A tie rod's eye hangs on the side of a cast horn on the robot's wrist. Design the pin that joins them. It has to slide out by hand, away from the rod, so that the rod can be changed without stripping the wrist.

Datum: the horn's outer face, z toward the rod. The horn has a 50 mm bore, 60 mm long, ending in a sunk flat of 74 mm diameter at z −60. Outside come an 11 mm spacer and a bearing, 50 mm bore and 40 mm wide, centred at z 31. A cap with an M10 screw closes the end and must clamp the stack. An M10 set screw with a 7 mm dog point enters the horn's bore at z −44, 3 mm deep. The robot's arm sweeps past at z −73. The rod pulls with 10 kN. 300 a year.

Because it must slide out one way, the pin has a head at the back and one diameter in front. The shank is ground to 49.98 mm, a slip fit in horn and bearing. I turn it from quenched and tempered 42CrMo4; 10 kN at 31 mm bends it by only 25 MPa at the horn's face.

The head is 70 mm across and 8 mm thick. It sits in the sunk flat and ends at z −68, so the arm passes with 5 mm to spare. An undercut of 47 mm, 5 mm long, keeps the fillet under the head inside the bore, and the head lies flat.

From head to tip the shank measures 110.5 mm, half a millimetre less than horn, spacer and bearing together. The cap's screw therefore clamps the stack and not the pin's end. An 8 mm groove takes the dog point.

CAD program (FreeCAD, mm):

```python
"""Horn pin, drawn from the back of its head: z = 0 here is z -68 from the horn's outer face, and z runs toward the rod."""

import math
import FreeCAD as App
import Part
from FreeCAD import Vector

EDGE_BREAK = 0.8  # chamfer of turned pieces
PITCH = {3: 0.5, 4: 0.7, 5: 0.8, 6: 1, 8: 1.25, 10: 1.5, 12: 1.75, 16: 2, 20: 2.5, 24: 3}
TAP_DRILL = {3: 2.5, 4: 3.3, 5: 4.2, 6: 5, 8: 6.8, 10: 8.5, 12: 10.2, 16: 14, 20: 17.5}

PIN_STANDOFF = 31
EYE_BORE = 50
EYE_WIDTH = 40
LOCK_GROOVE = (12, 8, 3)
HORN_GRIP = 60  # length of the horn's pin in its bore
SEAT = 0.02
JOURNAL = EYE_WIDTH - 0.5
HORN_UNDERCUT = (47, 5)  # keeps the fillet inside the bore, so that the head lies flat

# Head, with a fillet in the shoulder where the undercut begins
head_r, head = 70 / 2, 8
neck_r = HORN_UNDERCUT[0] / 2
root = 1

# A pin's seat with the groove for its lock screw; the undercut before it takes so much of its length
land, width, depth = LOCK_GROOVE
seat_r = (EYE_BORE - SEAT) / 2
groove_r = EYE_BORE / 2 - depth
seat_start = head + HORN_UNDERCUT[1]
groove_start = head + land
groove_end = groove_start + width
length = head + HORN_GRIP + PIN_STANDOFF - EYE_WIDTH / 2 + JOURNAL

# Tapped hole in the end; it ends in the drill's point
thread_d, thread_depth = 10, 26
core = TAP_DRILL[thread_d] / 2
drilled = thread_depth + 3 * PITCH[thread_d]
tip = core * math.tan(math.radians(90 - 140 / 2))

# Half section as (radius, z), from the root fillet round to its other end
c = EDGE_BREAK
points = [
    (neck_r, head + root),
    (neck_r, seat_start),
    (seat_r - c, seat_start),
    (seat_r, seat_start + c),
    (seat_r, groove_start - c),
    (seat_r - c, groove_start),
    (groove_r, groove_start),
    (groove_r, groove_end),
    (seat_r - c, groove_end),
    (seat_r, groove_end + c),
    (seat_r, length - c),
    (seat_r - c, length),
    (thread_d / 2, length),
    (thread_d / 2, length - thread_depth),
    (core, length - thread_depth),
    (core, length - drilled),
    (0, length - drilled - tip),
    (0, 0),
    (head_r - c, 0),
    (head_r, c),
    (head_r, head - c),
    (head_r - c, head),
    (neck_r + root, head),
]
outline = Part.makePolygon([Vector(r, 0, z) for r, z in points])
middle = root * (1 - math.sqrt(0.5))
fillet = Part.Arc(
    Vector(neck_r + root, 0, head),
    Vector(neck_r + middle, 0, head + middle),
    Vector(neck_r, 0, head + root),
).toShape()
section = Part.Face(Part.Wire(outline.Edges + [fillet]))

result = section.revolve(Vector(0, 0, 0), Vector(0, 0, 1), 360)
Part.show(result)
```
